- Three blocks on the rear wall of a sofa bed's box hold the hinged backrest upright when people lean on it.
- Datum: the hinge pin's axis. The wall's outer face is 18 mm MDF. The upright backrest's front face is parallel to it, 16 mm away, and is cloth over plywood. Along it, 115 mm below the pin, two edges of the cloth meet under a row of staples, 30 to 50 mm apart, whose crowns stand 0.65 mm proud.
- Room: the hinge leaves end 75 mm below the pin, and the backrest's hard board ends 135 mm below it. The end blocks are centred 66.5 mm from the wall's ends.
- Load: up to 1.7 kN, pressing the block squarely against the wall, each time someone leans back.
- The cloth must not be cut or snagged.
- Number: 4,500 a year.

The load only squeezes the block against the wall, so it needs hardness and little else. Beech, sawn from planed stock and drilled in a jig, gives that.

Thickness is the gap itself, 16 mm. The block is 30 mm high, half of the 60 mm window between hinge leaf and board edge, so it can sit low in it; the further it is from the pin, the less the leaning person pulls on the hinges. At 80 mm long, its face takes 1.7 kN at about 0.8 MPa, which spares the plywood and the cloth. That holds only on plain cloth: the block covers 102 to 132 mm below the pin, and so the staple row at 115 mm. The crowns would take the load first and could cut the cloth. The row must therefore skip 90 mm at each block, with the cloth's edges glued down there.

Two 4 mm screws, 44 mm apart, stop it turning. They carry almost nothing in use. Their holes are countersunk to 8 mm so the heads finish flush and leave the cloth alone.

The four edges of the outer face are rounded to 1 mm with a round-over cutter after sawing, because the load would press sharp ones into the cloth. That leaves a flat of 78 x 28 mm, less the countersinks, to take the load.

CAD program (CadQuery, mm):

```python
"""Stop block.

The origin is the middle of the face on the wall, 117 mm below the hinge pin's axis.
x runs along the wall, y up and z out toward the backrest.
"""

import cadquery as cq

CLEAR = 4.5
SINK = 8
KNUCKLE = 16
STOP_L = 80
STOP_W = 30
STOP_SCREW = 22
STOP_R = 1  # spares the cloth

stop = (
    cq.Workplane("XY")
    .box(STOP_L, STOP_W, KNUCKLE, centered=(True, True, False))
    .faces(">Z")
    .edges()
    .fillet(STOP_R)
    .faces(">Z")
    .workplane()
    .pushPoints([(x, 0) for x in (-STOP_SCREW, STOP_SCREW)])
    .cskHole(CLEAR, SINK, 90)
)

result = stop
```
